The second hand of a shake-controlled toy holds a simple grip with a single sensor inside. This is its lower half.

Datum: x from nose to tail, y across, z up from the outer face, seam at z 14.5, all in mm.

- Joins the upper half along (0,7) (5,-10) (22,-21) (77,-21) (83,-14) (83,5) (77,12) (70,12) (66,7) (43,6) (26,21) (7,19).
- 2 mm tapping screws come from the upper half at (12,12) (26,-14.5) (74,-13.6) (74.5,5.5), where it has sockets 4.3 wide and 1 deep.
- Holds a vibration sensor, 4.6 across and 10.5 long, lying along x from x 38 at y -6.5. It must move with the shell, without rattling.
- A 2.4 cord leaves the tail at y -6.5 on the seam. It has a fixed collar, 5.4 across and 2.5 long, and children will pull on it.
- Hard shaking and 850 mm drops, indoors.
- 100,000 a year; fitted by hand.

A sensor that rattles would report shakes of its own, so it lies in a cradle. Two ribs, each 1.4 mm thick, have half-round seats of 4.66 mm, only 0.06 mm over the sensor. They end at the sensor's middle, so it is laid in from above and fixed with a drop of glue.

The cord's pull has to stay off the solder joints. A cross rib stands at x 77.5 to 78.9, and the collar sits between it and the tail's wall. Rib and wall each have half the cord's hole at the seam, and the upper half closes them.

The shell is moulded in ABS with 1.4 mm walls, open toward the seam, so everything inside forms along one direction. Outside, the groove down the nose does so too: it is cut down to z 1.5, and its floor runs out through the bevel at about z 2. If it stopped at z 2.5, the raised band would still stand 0.3 mm proud of the groove's floor there, and that lip would catch in the mould. Its four screw bosses rise 1 mm above the seam into the sockets and locate the halves. Raised bands and pads on the skin give the fingers something to hold.

The model, in CadQuery:

```python
"""Small grip base."""

import math
import cadquery as cq


def rect(u0, u1, v0, v1):
    return [(u0, v0), (u1, v0), (u1, v1), (u0, v1)]


WALL = 1.4
DRAFT = 1.0
FINE_DRAFT = 0.6
FINE_TAPER = math.tan(math.radians(FINE_DRAFT))
PILOT, BOSS = 1.7, 4.2  # for 2 mm tapping screws
GRIP_SEAM = 14.5
CORD_D = 2.4
CORD_Y = -6.5
SMALL_GRIP = [(0, 7), (5, -10), (22, -21), (77, -21), (83, -14), (83, 5), (77, 12), (70, 12), (66, 7), (43, 6), (26, 21), (7, 19)]
SMALL_SCREWS = [(12, 12), (26, -14.5), (74, -13.6), (74.5, 5.5)]
SMALL_HEAD = rect(1, 29, -30, 1)
BAND = 0.5
SENSOR = (4.6, 10.5)
SENSOR_IN_GRIP = (38.0, -6.5, 7.0)


def dot(a, b):
    return sum(p * q for p, q in zip(a, b))


def inset(outline, by):
    """The outline with every side moved inward."""
    sides = list(zip(outline, outline[1:] + outline[:1]))
    turn = math.copysign(1, sum(p[0] * q[1] - p[1] * q[0] for p, q in sides))
    inward = [(turn * (p[1] - q[1]) / math.dist(p, q), turn * (q[0] - p[0]) / math.dist(p, q)) for p, q in sides]
    return [tuple(c + by * (a + b) / (1 + dot(n, m)) for c, a, b in zip(p, n, m)) for p, n, m in zip(outline, inward[-1:] + inward, inward)]


def tiers(outline, rows):
    """An outline raised along z through rows of (level, inset)."""
    rings = [[cq.Vector(u, v, level) for u, v in inset(outline, by)] for level, by in rows]
    loops = [rings[0], rings[-1]]
    for a, b in zip(rings, rings[1:]):
        loops += [[a[k - 1], a[k], b[k], b[k - 1]] for k in range(len(a))]
    faces = [cq.Face.makeFromWires(cq.Wire.makePolygon(loop, close=True)) for loop in loops]
    return cq.Workplane(obj=cq.Solid.makeSolid(cq.Shell.makeShell(faces)))


def prism(outline, root, tip, draft=FINE_DRAFT):
    """A rib, pad or pocket: the outline at its root, narrowing by the draft toward its tip."""
    return cq.Workplane("XY", origin=(0, 0, root)).polyline(outline).close().extrude(tip - root, taper=draft)


def turned(at, rows):
    """A round body about z through rows of (level, diameter)."""
    outline = [(0, rows[0][0]), *((d / 2, level) for level, d in rows), (0, rows[-1][0])]
    return cq.Workplane("XZ", origin=(*at, 0)).polyline(outline).close().revolve(360, (0, 0, 0), (0, 1, 0))


def peg(at, d, root, tip):
    """A boss: d at its root, narrowing by the draft toward its tip."""
    return turned(at, [(root, d), (tip, d - 2 * abs(tip - root) * FINE_TAPER)])


def pilot(at, mouth, end, d=PILOT):
    """A cored hole for a tapping screw, with a lead-in."""
    return turned(at, [(mouth, d + 0.5), (mouth - 0.3, d), (end, d - 2 * abs(end - mouth) * FINE_TAPER)])


def grip_body(outline, wall=0.0):
    """The lower half of a grip. With wall: the room inside."""
    rows = [(-wall, wall), (10.4 - wall * 0.4, wall + 0.2), (GRIP_SEAM - wall, wall * 0.6 + 2.6)]
    return tiers(outline, [(GRIP_SEAM - height, by) for height, by in rows])


def grip_band(outline, region):
    """The part of a half shell's raised skin that lies in the region."""
    rows = [(0, -BAND), (10.6, 0.2 - BAND), (GRIP_SEAM, 2.6 - 1.6 * BAND)]
    skin = tiers(outline, [(GRIP_SEAM - height, by) for height, by in rows])
    return skin.intersect(prism(region, GRIP_SEAM, GRIP_SEAM - 16, DRAFT))


def grip_shell(outline, head, screws):
    """A half shell with its screw bosses, and the notch and rib that hold the cord's collar."""
    tail, flank = max(x for x, _ in outline), min(y for _, y in outline)
    shell = (
        grip_body(outline)
        .union(grip_band(outline, head))
        .union(grip_band(outline, rect(tail - 6.5, tail - 0.3, -30, 30)))
        .cut(grip_body(outline, WALL))
    )

    inside = [peg(at, BOSS + 0.2, GRIP_SEAM - 14, GRIP_SEAM + 1) for at in screws]
    inside.append(prism(rect(tail - 5.5, tail - 4.1, CORD_Y - 4, CORD_Y + 4), GRIP_SEAM - 14, GRIP_SEAM))
    room = grip_body(outline, WALL / 2).union(
        cq.Workplane("XY", origin=(0, -40, GRIP_SEAM - 1)).box(tail, 80, 3, centered=False)
    )
    for body in inside:
        shell = shell.union(body.intersect(room))

    # Raised pads on the flank
    for a, b, rise, height in ((tail - 24, tail - 7, 0.8, 5.5), (tail * 0.42, tail * 0.54, 0.4, 1.5)):
        pad = [(a, flank + 0.8), (a + 0.6, flank - rise), (b - 0.6, flank - rise), (b, flank + 0.8)]
        shell = shell.union(prism(pad, GRIP_SEAM, GRIP_SEAM - height, DRAFT))

    for at in screws:
        shell = shell.cut(pilot(at, GRIP_SEAM + 1, GRIP_SEAM - 9))
    cord_hole = cq.Workplane("YZ", origin=(tail - 7, CORD_Y, GRIP_SEAM)).circle(CORD_D / 2 + 0.05).extrude(8)
    return shell.cut(cord_hole)


def nose_groove():
    """The groove down the nose: it runs out through the bevel, so that no lip catches in the mould."""
    return (
        prism([(-1.4, -2), (0.75, -0.6), (0.75, 0.6), (-1.4, 2)], GRIP_SEAM - 13, GRIP_SEAM, DRAFT)
        .rotate((0, 0, 0), (0, 0, 1), 16.4)
        .translate((2.3, -0.8, 0))
    )


x, y, z = SENSOR_IN_GRIP
part = grip_shell(SMALL_GRIP, SMALL_HEAD, SMALL_SCREWS)
for k in (1.5, 7.5):  # the shake sensor's cradle
    part = part.union(prism(rect(x + k, x + k + WALL, y - 4, y + 4), 1, z))
sensor = cq.Workplane("YZ", origin=(x - 1, y, z)).circle((SENSOR[0] + 0.06) / 2).extrude(13)
part = part.cut(sensor).cut(nose_groove())

result = part
```
